Each pump has two hose connections, and at each one a tail joins the hose to a threaded port. Take the tail's end on the port's gasket as zero.
- Gasket: 56 mm outside, 48 mm in bore.
- A wing nut pulls the tail onto it. The nut is slid on from the hose end before the hose is fitted. Its hole is 52.5 mm, its lip 3.5 mm thick, and the room behind the lip is 56.7 mm across.
- Hose: 50 mm bore, held by a worm clamp 12 mm wide.
- 500 L/min of water; 4 bar, which pushes the tail outward with about 1 kN.
- Outdoors, knocked about.
- 40,000 a year.

The nut's hole rules the outside. The stem is 51 mm, a tight push into a 50 mm hose, and its three barbs stand only 0.4 mm proud. At 51.8 mm they still pass through the 52.5 mm hole. Each barb is steep toward the port and shallow toward the hose, so the hose goes on more easily than it comes off.

The 56 mm flange fits behind the nut's lip and bears on it with about 290 mm². At 1 kN that is 3.5 MPa, light for polypropylene, which also doesn't rust.

The piece is injection moulded in a mould split along its axis, and a slide draws the bore. That needs a 1 degree taper, from 46 mm down to 43.8 mm, and the narrow end costs some flow: 5.5 m/s there. The length of 62 mm leaves 55 mm beyond the nut for hose and clamp.

The part in CadQuery (millimetres):

```python
"""Hose tail."""

from math import radians, tan
import cadquery as cq

TAIL_D, TAIL_L, TAIL_BORE, TAIL_FLANGE, TAIL_FLANGE_T = 51, 62, 46, 56, 3.5
BARBS, BARB_H = (36, 45, 54), 0.4


def lean(length, angle):
    return abs(length) * tan(radians(angle))


r = TAIL_D / 2
barbs = [p for z in BARBS for p in ((r, z), (r + BARB_H, z + BARB_H))]

corners = [
    (TAIL_BORE / 2, 0),
    (TAIL_FLANGE / 2, 0),
    (TAIL_FLANGE / 2, TAIL_FLANGE_T - 0.15),
    (r, TAIL_FLANGE_T),
    *barbs,
    (r - 1, TAIL_L),
    (TAIL_BORE / 2 - lean(TAIL_L, 1), TAIL_L),
]

outline = (
    cq.Sketch()
    .polygon(corners + corners[:1])
    .vertices(cq.selectors.NearestToPointSelector((r, TAIL_FLANGE_T, 0)))
    .fillet(0.4)
    .reset()
    .vertices(cq.selectors.NearestToPointSelector((r - 1, TAIL_L, 0)))
    .fillet(1)
    .reset()
)

result = cq.Workplane("XZ").placeSketch(outline).revolve(360, (0, 0, 0), (0, 1, 0))
```
